We need the seal for the upright edges of a cabinet's door, cover and side walls, to keep out dust and splashes (IP54).

Each panel closes onto a steel frame whose lips form a rectangle, 1533 mm high and 710 mm wide at its outer edge. The lips are 18 mm wide, and the outer 3 mm are lost to a bend. When the panel is shut, it stands 4 mm off the lips. Seals of the same section run along top and bottom, and this one must meet them without a gap.

The panels are sheet steel of 1.2 to 1.5 mm, and some are held only every 657 mm, so one upright edge may not push back with more than 350 N. The door is opened often. With two on each of four panels, this makes 1600 a year.

The thin panels decide the stiffness. A firm rubber profile would bow them between their screws, so I use very soft self-adhesive foam strip, which needs only cutting to length.

The strip is 12 mm wide and 6 mm thick. The 4 mm gap squeezes it by a third, enough to follow small waves in the sheet. At about 15 kPa the edge pushes back with 1513 × 12 mm² × 0.015 MPa = 272 N, under the limit.

A width of 12 mm fits on the 15 mm of flat lip with a little room for error in sticking.

The four strips of a panel form a frame that stays 4 mm inside the lips' outer edge, so 1525 mm high. Each runs out to one corner and butts on the next strip's side at the other. The length is therefore 1525 − 12 = 1513 mm, with square ends and no mitres.

The part in CadQuery (millimetres):

```python
"""Upright gasket."""

import cadquery as cq

PLINTH = 100
ROOF_UNDER = 1716
GASKET_T, GASKET_W, GASKET_GAP = 6, 12, 4  # self-adhesive strip of extra soft EPDM sponge, 15 kPa when squeezed a third
NOTCH = 37.5
POST_L = ROOF_UNDER - PLINTH - 2 * (GASKET_GAP + NOTCH)
SEAL_H = POST_L - 8
over = SEAL_H

result = cq.Workplane("XY").rect(over - GASKET_W, GASKET_W).extrude(-GASKET_T)
```
